A swinging track arm rides at its root on a thin bearing, 100 × 116 × 8 mm, whose inner ring is pressed on a turning tube; this piece joins the bearing's outer ring to the arm's side plate. Measured outward from the bearing's inboard face, the 4 mm plate begins at 4 mm and has a 124 mm hole round the bearing; a wheel turns 2 mm inboard of that face, and a raised flange of 196 mm inside diameter turns with it. The radial load reaches about 1 kN, from 450 N of ground load and 560 N of track pull, in grit, and the whole arm must slide off the bearing sideways for repair. Eight are needed a year.

The plate alone gives a bearing only 4 mm of seat, and half of the bearing lies inboard of it. A turned ring of 6061-T6 gives the full 8 mm.

The bore is 116.02 mm, a sliding fit. The load stays still relative to the arm, so the outer ring needs no press fit, and the arm can be drawn off by hand. There is no shoulder in the bore for the same reason.

A spigot of 123.86 mm centres the ring in the plate's hole and ends flush with the plate's far face. Its wall is 3.9 mm thick. Inboard of the plate, a flange 146 mm across and 4 mm thick takes six M3 threads on a 136 mm circle. It ends level with the bearing, so the 2 mm gap to the wheel stays free. A 0.5 mm chamfer leads the bearing in. The ring is turned from thick tube, tapped in a jig and black anodised.

The model, in build123d:

```python
"""Root ring."""

import math
from build123d import *

WALL_Z, WALL, BAY, SKIRT, FLIPPER_GAP, PLATE = 80, 6, 36, 3, 2, 4
BAY_Z = WALL_Z + WALL
SKIRT_Z = BAY_Z + BAY
INNER_Z = SKIRT_Z + SKIRT + FLIPPER_GAP
ARM_Z = INNER_Z + PLATE
WIDE_FIT = 0.07
BEARINGS = {6912: (60, 85, 13), 6905: (25, 42, 9), 6005: (25, 47, 12), 6808: (40, 52, 7), 7203: (17, 40, 12), 6812: (60, 78, 10), 6802: (15, 24, 5), 10008: (100, 116, 8)}
OUTER_PRESSED = (6905, 6005, 6812)
SEAT_FIT = 0.01
SEAT = {number: outside / 2 + (-SEAT_FIT if number in OUTER_PRESSED else SEAT_FIT) for number, (_, outside, _) in BEARINGS.items()}
ROOT_BEARING_Z = 123
ROOT_RING_D, ROOT_RING_PCD = 124, 136  # the inner plate rides on a bearing on the track tube, so the flipper is borne on both sides of its belt
ROOT_RING = [(SEAT[10008], 0, 0.5), (73, 0, 0.5), (73, INNER_Z - ROOT_BEARING_Z), (ROOT_RING_D / 2 - WIDE_FIT, INNER_Z - ROOT_BEARING_Z),
             (ROOT_RING_D / 2 - WIDE_FIT, ARM_Z - ROOT_BEARING_Z, 0.5), (SEAT[10008], ARM_Z - ROOT_BEARING_Z, 0.3)]


def polar(radius, angle):
    return radius * math.cos(math.radians(angle)), radius * math.sin(math.radians(angle))


def circle_of(pcd, count, start=0, centre=(0, 0)):
    return [tuple(c + p for c, p in zip(centre, polar(pcd / 2, start + k * 360 / count))) for k in range(count)]


def chamfered(profile):
    """The corners of a turned profile, with its chamfers cut."""
    corners = []
    for k, (r, z, *size) in enumerate(profile):
        for other in (profile[k - 1], profile[(k + 1) % len(profile)]) if size else ():
            share = size[0] / math.dist((r, z), other[:2])
            corners.append((r + (other[0] - r) * share, z + (other[1] - z) * share))
        if not size:
            corners.append((r, z))
    return corners


def half_section(profile):
    return Face(Wire.make_polygon([(r, 0, z) for r, z in chamfered(profile)]))


class Drilled(BasePartObject):
    """A hole of this (radius, depth) profile, cut down from each active location."""

    def __init__(self, *steps):
        profile = [(0, 0), *((r, -depth) for r, depth in steps)]
        super().__init__(Solid.revolve(half_section(profile), 360, Axis.Z), mode=Mode.SUBTRACT)


def plain_hole(d, depth):
    Drilled((d / 2, 0), (d / 2, depth), (0, depth))


ROOT_RING_SCREWS = circle_of(ROOT_RING_PCD, 6)

with BuildPart() as ring:
    revolve(half_section(ROOT_RING), Axis.Z)
    with Locations(*[(x, y, PLATE) for x, y in ROOT_RING_SCREWS]):
        plain_hole(3, PLATE)

result = ring.part
```
